The fence of a tile cutter is a hollow aluminium bar, cut off at 45 degrees. This is its right-hand end, seen from the front, and the front face runs out furthest. Its end is sharp and open, and a hand passes it all day. Design the cap for it, 4,000 a year.

Sizes from the bar's front face and underside: the bar is 85 mm deep and 15.5 mm high, but in front of 46 mm its underside is 6.5 mm higher. Its top is 1.5 mm lower in front of 19 mm and 1 mm lower from 54 to 80 mm back, and has grooves from 19 to 22 mm, 28.7 to 35.3 mm and 41 to 47 mm back. Its rear hollow runs from 49.5 to 82.5 mm back and from 2.5 to 12 mm up. In it, 78.5 mm back and 7.2 mm up, is a port for one 3.5 mm tapping screw along the bar. A side stop slides on the bar's top face, and the cap must keep it from running off the end. Stay within 25 mm beyond the bar. Knocks in the van are certain.

ABS takes knocks and moulds cheaply, so the cap is an injection moulding, drawn along the bar with 1 degree of draft.

It carries the bar's outline on past the mitre for 17 mm. Its top stands 1 mm above the bar, which is enough for the side stop to run against.

A plain end would repeat the bar's 45-degree point just where the hand passes. Its upright edge is therefore rounded to 2 mm, which brings the tip back from 16.7 to 14 mm beyond the bar and keeps 2 mm of wall round the front pocket. The other outer edges of the end face have a 0.5 mm bevel. The round's own top and bottom edges stay square, and the mouth of the screw's pocket has no bevel.

One screw would let the cap twist. A flat key therefore reaches 5 mm into the rear hollow, with 0.2 mm above and below it. The screw's head sits 7 mm from the joint, at the bottom of a pocket that opens at the cap's end, so a straight screwdriver reaches it.

Two more pockets, 14 mm deep from the joint side, leave an end wall of 3 mm along the bar, which at 45 degrees is 2.1 mm thick, and keep most walls to 3 mm or less. Over a pocket that didn't follow them, two ridges on the top would be too thick and would sink: 4 mm at 22 to 28 mm back, and 5.8 mm at 36 to 41 mm back. The front pocket therefore rises under them to 14.5 mm above the bar's underside, from 23.5 to 26.5 mm and from 37.5 to 39.5 mm back, which leaves walls of about 2 mm.

The model, in FreeCAD:

```python
"""Far end cap. It carries the section of the bar on past the mitre, and is screwed into its port.

The bar's front face is at x = 0, with its back toward -x, and its underside is at z = 62.
The tip of its mitre is at y = 0, and the cap reaches from the joint toward +y.
"""

import math
import FreeCAD as App
import Part
from FreeCAD import Vector

BED_Z = 68
FENCE_SEAT = 62
FENCE_LIP = BED_Z + 0.5
DECK_Z = 76.5
FENCE_TOP = 77.5
FENCE_WALL = 2.5
PORT = (-78.5, 69.2)
END_CAP_L = 17
POINT_R = 2  # on the upright edge that the hand passes
EDGE_BEVEL = 0.5  # round the rest of the end face


def inset(points, d):
    """A counterclockwise polygon with every side moved inward by d, its corners kept sharp."""
    moved = []
    for i, (x, y) in enumerate(points):
        x0, y0 = points[i - 1]
        x1, y1 = points[(i + 1) % len(points)]
        a, b = math.hypot(x - x0, y - y0), math.hypot(x1 - x, y1 - y)
        nx0, ny0 = (y0 - y) / a, (x - x0) / a
        nx1, ny1 = (y - y1) / b, (x1 - x) / b
        k = d / (1 + nx0 * nx1 + ny0 * ny1)
        moved.append((x + k * (nx0 + nx1), y + k * (ny0 + ny1)))
    return moved


def outline(points, y):
    return Part.makePolygon([Vector(x, y, z) for x, z in points + points[:1]])


def prism(shape, depth, draft=1):
    """An outline on the joint plane, extruded with draft; a negative depth goes behind the plane."""
    end = inset(shape, abs(depth) * math.tan(math.radians(draft)))
    return Part.makeLoft([outline(shape, 0), outline(end, -depth)], True, True)


def cone(d, depth, draft, origin, direction):
    """A round pin that narrows away from its origin."""
    r = d / 2
    return Part.makeCone(r, r - depth * math.tan(math.radians(draft)), depth, Vector(*origin), Vector(*direction))


def rect(x0, x1, y0, y1):
    return [(x0, y0), (x1, y0), (x1, y1), (x0, y1)]


def rounded_rect(center, width, height, r):
    """An upright rectangle across y, with round corners."""
    u, v = width / 2 - r, height / 2 - r
    arcs = []
    for i, (x, z) in enumerate([(u, v), (-u, v), (-u, -v), (u, -v)]):
        angles = [math.radians(90 * i + a) for a in (0, 45, 90)]
        arcs.append(Part.Arc(*[center + Vector(x + r * math.cos(a), 0, z + r * math.sin(a)) for a in angles]))
    edges = []
    for i, arc in enumerate(arcs):
        edges += [Part.LineSegment(arcs[i - 1].EndPoint, arc.StartPoint).toShape(), arc.toShape()]
    return Part.Wire(edges)


END_SCREW_Y = PORT[0] + 7

top = FENCE_TOP + 1
body_outline = [(0, FENCE_LIP), (0, DECK_Z), (-21, DECK_Z), (-22, top), (-28, top), (-29, 75), (-35, 75), (-36, top), (-41, top),
                (-42, 74.5), (-46, 74.5), (-47, top), (-54, top), (-55, 77), (-78, 77), (-79, top), (-85.5, top),
                (-85.5, FENCE_SEAT - 0.5), (-46, FENCE_SEAT - 0.5), (-45, FENCE_LIP)]
straight = END_CAP_L - EDGE_BEVEL
rim = inset(body_outline, straight * math.tan(math.radians(1)))
square = prism(body_outline, -straight).fuse(prism(rim, -EDGE_BEVEL, 45).translated(Vector(0, straight, 0)))
for pocket in (rect(-71.5, -53, 63.7, 74.8), [(-2, 70.3), (-2, 74.5), (-23.5, 74.5), (-23.5, 76.5), (-26.5, 76.5), (-26.5, 74.5),  # rises under each ridge
                                            (-27.5, 72.7), (-37.5, 72.7), (-37.5, 76.5), (-39.5, 76.5), (-39.5, 72.7), (-47.8, 72.7), (-47.8, 75.5),
                                            (-50.1, 75.5), (-50.1, 63.7), (-47.8, 63.7), (-47.8, 70.3)]):
    square = square.cut(prism(pocket, 3 - END_CAP_L))
pocket_depth = END_CAP_L - 2.5
narrowing = pocket_depth * math.tan(math.radians(1))
mouth = Vector(PORT[0], END_CAP_L, (63.5 + 75.5) / 2)
screw_pocket = Part.makeLoft([
    rounded_rect(mouth, 2 * 5.2, 75.5 - 63.5, 2),
    rounded_rect(mouth - Vector(0, pocket_depth, 0), 2 * (5.2 - narrowing), 75.5 - 63.5 - 2 * narrowing, 2 - narrowing),
], True, True)
# The pocket leaves the screw's pin standing.
screw_pocket = screw_pocket.cut(cone(7.4, 12, 1, (PORT[0], 0, PORT[1]), (0, 1, 0)))
square = square.cut(screw_pocket).fuse(
    prism(rect(-52.5, -50.3, FENCE_SEAT + FENCE_WALL + 0.2, DECK_Z - FENCE_WALL - 0.2), 5)  # key
)

mitre = App.Matrix(1, 0, 0, 0,
                   1, 1, 0, 0,
                   0, 0, 1, 0,
                   0, 0, 0, 1)
seat = (PORT[0], END_SCREW_Y, PORT[1])

# What the round takes off the point. Its arc ends 0.02 outside the front and end faces, so that it cuts right through them.
slant, reach = math.tan(math.radians(1)), POINT_R - 0.02
axis_depth = END_CAP_L - math.sqrt(2) * reach
axis_x = -reach * (1 - slant) - axis_depth * slant
middle, last = math.radians(67.5), math.radians(135)
arc_start = Vector(POINT_R, 0, 0)
arc_end = Vector(POINT_R * math.cos(last), POINT_R * math.sin(last), 0)
arc = Part.Arc(arc_start, Vector(POINT_R * math.cos(middle), POINT_R * math.sin(middle), 0), arc_end)
sides = Part.makePolygon([arc_end, Vector(-8, 8, 0), Vector(8, 8, 0), Vector(8, 0, 0), arc_start])
point = Part.Face(Part.Wire([arc.toShape()] + sides.Edges)).extrude(Vector(0, 0, 20))
point = point.translated(Vector(axis_x, axis_x + axis_depth, FENCE_SEAT))

cap = square.Solids[0].transformGeometry(mitre)
cap = cap.cut(Part.makeCylinder(7.6 / 2, 12, Vector(*seat), Vector(0, 1, 0)))
cap = cap.cut(cone(3.9, 12, 0.6, seat, (0, -1, 0)))
cap = cap.cut(point)

result = cap
Part.show(result)
```
